Inside a sealed aluminium pod on a robot's head sits a camera block that gives off up to 5 W. It needs a support that sets its height and leads its heat to the pod's wall.

Lengths run from the pod's middle towards the lens:
- Pod floor: flat, 3 mm thick, with two 4.5 mm holes at −40 and +40 mm for M4 screws from outside.
- Camera underside: 16 mm above the floor, 50 mm wide. It reaches from −10 or +10 mm, by camera type, to 88 mm.
- Camera threads: two M3, 6 mm deep, at 20 and 76 mm.
- The pod's tube is 184 mm long and open at both ends.
- The camera must come out forward together with its support.
- 160 a year.

The gap is exactly 16 mm, so a solid bar fills it: 30 × 16 mm flat bar in 6061-T6, sawn to 140 mm. Both broad faces stay as supplied. Through 16 mm of aluminium under the camera, 5 W cost only about 0.2 °C, so contact with the pod matters more than the bar.

That is why it runs on 42 mm or more behind the camera. It touches the floor over 30 × 140 mm, and spreads the heat along the pod.

All holes are drilled from below. Two M4 threads at ±40 mm take the screws through the pod's floor. The two camera screws pass 3.4 mm holes, with their heads sunk 4 mm so that the bar lies flat; an M3 × 16 then reaches 4 mm into the camera. Camera and bar are joined on the bench and slide in as one.

The part in CadQuery (millimetres):

```python
"""Camera sled."""

import cadquery as cq

CLEAR = {3: 3.4, 4: 4.5, 5: 5.5, 6: 6.6, 8: 9}
SLED, SLED_FRONT, SLED_SCREWS, CAMERA_SCREWS = (30, 16, 140), 88, (-40, 40), (76, 20)


def make_camera_sled():
    """Leads the camera's heat to the pod; y = 0 is its underside, z = 0 the pod's middle."""
    width, height, length = SLED
    return (
        cq.Workplane("XZ")
        .moveTo(0, SLED_FRONT - length / 2)
        .rect(width, length)
        .extrude(-height)
        .pushPoints([(0, z) for z in SLED_SCREWS])
        .hole(4)
        .pushPoints([(0, z) for z in CAMERA_SCREWS])
        .cboreHole(CLEAR[3], 6.2, 4)
    )


result = make_camera_sled()
```
